- The piece is the seat for a screen mast at the nose of a factory carrier, above a laser scanner.
- Datum: middle of the mast's four screws, on the seat's underside; x rearward, y across.
- Below: two upright steel supports, 6 mm thick, at y = ±72, their tops level with the underside from x = −49 to 85.
- Behind: a 30 mm square steel tube across the carrier, front face at x = 61, its underside level with the seat's.
- Above: the mast's foot, 110 × 140 × 10 mm, held by M8 × 20 screws from above at x = ±41, y = ±58. Cables come down a 40 mm hole at x = −19.
- Sides: two steel lugs, 30 mm square, centred at x = −9, y = ±95, hang on the seat's edges.
- In front: the nose cover's inside, at x = −66.
- Load: 323 N m fore and aft from the mast.
- Dry, indoors. Yearly need: 120.

The mast tries to pull its screws out. Pushed forward, the foot tips on its front edge, 96 mm from the rear pair, so each of those carries 323 / 0.096 / 2 = 1.7 kN. A 10 mm plate of S235 gives M8 ten millimetres of thread, all that the 20 mm screws reach through the foot, so no nuts are needed above the scanner.

The screws stand 14 mm inside the supports' middle planes, which keeps the plate's bending short. The plate is 160 mm wide, just past the supports, and its edges meet the two lugs. It is 116 mm long, from the foot's front edge to the cross tube, and is welded to tube and supports.

The outline and the 40 mm cable hole are laser-cut, with 10 mm radii at the two front corners. The threads are cut after welding, so that distortion doesn't move them.

The part in CadQuery (millimetres):

```python
"""Mast plate."""

import cadquery as cq

TUBE = 30
CROSS_RAIL_X = (-255, 30)
MAST_X = -350
FOOT_X, FOOT, FOOT_T, FOOT_HOLES, CABLE_HOLE, MAST_PLATE_W = -331, (110, 140), 10, (82, 116), 40, 160

plate = (
    cq.Workplane("XY", origin=(-FOOT[0] / 2, 0, 0))
    .box(
        CROSS_RAIL_X[0] - TUBE / 2 - FOOT_X + FOOT[0] / 2,
        MAST_PLATE_W,
        FOOT_T,
        centered=(False, True, False),
    )
    .edges("|Z and <X")
    .fillet(10)
    .faces(">Z")
    .workplane(origin=(MAST_X - FOOT_X, 0, 0))
    .hole(CABLE_HOLE)
    .faces(">Z")
    .workplane(origin=(0, 0, 0))
    .rarray(*FOOT_HOLES, 2, 2)
    .hole(8)
)

result = plate
```
